The front of an overhead carrier needs a skirt that closes the joint between its plastic hood and the steel tray beneath. Datum: the nose's front plane at the tray's underside; x across, y rearward, z up.

- Tray: 336.2 mm wide outside; its side walls are 66 mm high and begin at y = 21.8. M6 nuts sit in both walls at (y, z) = (40, 36) and (180, 45).
- Hood: lower rim at z = 70, 335 mm wide, ending at y = 365.
- An 18 mm sensor looks forward at x = 136, z = 41, its face at y = 1.
- A bumper slides rearward below, its top at z = -17.5. Fully pressed, its front is at y = -1, and the skirt must stay behind that.
- No sharp vertical corners at the front.
- Removable for service; 40 a year.

This skirt is a U-shaped cover that carries no load, so 1.9 mm DC01 sheet is enough. It is laser-cut flat, with the outline and holes in one operation, and then its two front corners are bent in a folding machine, round a bar of 16 mm radius. A press brake doesn't suit: the sides are 365 mm long and the front only 340 mm wide, so at the second bend the first side would strike the ram.

At 340 mm outside, its sides lie directly against the tray's walls. The corners have a 16 mm inside radius. They end at y = 17.9, before the tray's walls begin, so they don't foul.

The lower edge at z = -16 clears the moving bumper by 1.5 mm. It rises toward the rear. The upper edge dips to a shallow V of about z = 87 in front, which still covers the hood's rim by 17 mm. At the sides it climbs to 173 mm.

A 20 mm hole leaves 1 mm around the sensor. Two 6.6 mm holes in each side take the screws, so four screws free the skirt, and it pulls off forward.

The part in FreeCAD (millimetres):

```python
"""Nose band."""

import math

import FreeCAD as App
import Part
from FreeCAD import Vector

T_SHEET = 1.9
CLEAR = {3: 3.4, 4: 4.5, 5: 5.5, 6: 6.6, 8: 9, 10: 11, 12: 13.5}
NOSE_W = 340
NOSE_L = 365
BAND_LOW, BAND_TOP, BAND_V, BAND_R = -16, 104, 87, 16
BAND_SCREWS = [(40, 36), (180, 45)]
EYE_AT = (136, 41)
X, Y, Z = Vector(1, 0, 0), Vector(0, 1, 0), Vector(0, 0, 1)
XY = App.Rotation()
XZ = App.Rotation(X, 90)
YZ = App.Rotation(Vector(1, 1, 1), 120)


def figure(*corners, plane=XY):
    """A closed face; a corner given as (x, y, r) is rounded."""
    points = [Vector(corner[0], corner[1], 0) for corner in corners]
    stops = []
    for k, corner in enumerate(corners):
        point = points[k]
        if len(corner) == 3:
            r = corner[2]
            back = (points[k - 1] - point).normalize()
            ahead = (points[(k + 1) % len(points)] - point).normalize()
            angle = back.getAngle(ahead) / 2
            reach = r / math.tan(angle)
            middle = point + (back + ahead).normalize() * (r / math.sin(angle) - r)
            stops.append([point + back * reach, middle, point + ahead * reach])
        else:
            stops.append([point])
    edges = []
    for before, after in zip(stops[-1:] + stops[:-1], stops):
        edges.append(Part.LineSegment(before[-1], after[0]).toShape())
        if len(after) == 3:
            edges.append(Part.Arc(*after).toShape())
    face = Part.Face(Part.Wire(edges))
    return face.transformed(App.Placement(Vector(0, 0, 0), plane).toMatrix())


def make_nose_band():
    half = NOSE_W / 2
    inner = half - T_SHEET
    end = NOSE_L + 10  # the side profile trims the legs to length
    section = figure(
        (-half, end), (-half, 0, BAND_R + T_SHEET), (half, 0, BAND_R + T_SHEET), (half, end),
        (inner, end), (inner, T_SHEET, BAND_R), (-inner, T_SHEET, BAND_R), (-inner, end),
    )
    side = figure(
        (-10, BAND_LOW), (20, BAND_LOW), (NOSE_L, 44, 6), (NOSE_L, 173, 6),
        (190, 160, 60), (20, BAND_TOP), (-10, BAND_TOP), plane=YZ,
    )
    notch = figure((20 - half, BAND_TOP), (0, BAND_V, 60), (half - 20, BAND_TOP), plane=XZ)

    band = section.translated(Z * -200).extrude(Z * 400)
    band = band.common(side.translated(X * -NOSE_W).extrude(X * (2 * NOSE_W)))
    band = band.cut(notch.extrude(Y * T_SHEET))
    for y, z in BAND_SCREWS:
        band = band.cut(Part.makeCylinder(CLEAR[6] / 2, NOSE_W + 20, Vector(-half - 10, y, z), X))
    band = band.cut(Part.makeCylinder(20 / 2, 20, Vector(EYE_AT[0], -10, EYE_AT[1]), Y))
    return band.removeSplitter()


result = make_nose_band()
Part.show(result)
```
